The boom of a small excavator is a box of two side plates with webs between them. This is the side plate.

Datum: its centre, x along the boom, y across it.
- Pivot bosses of 50 mm diameter pass through at (405, 40) and (-405, -40) and are welded in.
- Cylinder pins of 25 mm lie at (447, -55) and (-447, 55). Their 50 mm caps bear on the plate, and a 5 mm peg stands 20 mm from each toward +x.
- Each cylinder pushes with up to 18.8 kN, shared by the two plates.
- Between the bosses the pair is bent by up to 2 kN m: 18.8 kN at a pin 104 mm from its boss.
- The boom should be light, since it is lifted with every stroke.
- Rain, mud and knocks.
- 80 a year, two per machine.

Depth is the cheapest stiffness, so the plate is 202 mm deep and only 6 mm thick. The pair then has a section modulus of 2 × 6 × 202² / 6 = 81,600 mm³, and 2 kN m gives 24.5 MPa before the webs help. S355 carries that easily through many load cycles.

The pins lie diagonally opposite the bosses, so the outline is a parallelogram about 990 mm long, the same from either end. Its 30 and 38 mm corner radii follow the pins. At least 31 mm of steel stays between each pin hole and the plate's edge, 5 mm between it and its peg hole, and 66 mm between pin and boss.

The boss holes are cut at 50.4 mm, which leaves room to slide the bosses in before welding. Pin holes are reamed in line afterwards, and the peg holes are drilled. Laser cutting suits this flat shape, and 80 plates a year wouldn't repay a press tool.

The model, in CadQuery:

```python
"""Boom cheek."""

import cadquery as cq

PIN_D = 25
BOSS_HOLE = 50.4
PEG_D = 5
PEG_R = 20
CHEEK_T = 6
BOOM_PIVOT = (405, 40)
BOOM_LUG = (447, -55)
BOOM_END = [(425, 101, 30), (516, -101, 38)]


def opposite(point):
    return (-point[0], -point[1], *point[2:])


def outline(corners, thickness):
    """A plate inside corners (x, y, radius)."""
    plate = cq.Workplane("XY").polyline([c[:2] for c in corners]).close().extrude(thickness)
    for x, y, radius in corners:
        corner = cq.selectors.NearestToPointSelector((x, y, thickness / 2))
        plate = plate.edges("|Z").edges(corner).fillet(radius)
    return plate


def pin_holes(plate, *places):
    """Each cylinder pin's hole, and toward +x that of its peg."""
    return (
        plate.faces(">Z")
        .workplane(origin=(0, 0, 0))
        .pushPoints(places)
        .hole(PIN_D)
        .pushPoints([(x + PEG_R, y) for x, y in places])
        .hole(PEG_D)
    )


cheek = (
    outline(BOOM_END + [opposite(p) for p in BOOM_END], CHEEK_T)
    .faces(">Z")
    .workplane(origin=(0, 0, 0))
    .pushPoints([BOOM_PIVOT, opposite(BOOM_PIVOT)])
    .hole(BOSS_HOLE)
)
cheek = pin_holes(cheek, BOOM_LUG, opposite(BOOM_LUG))

result = cheek
```
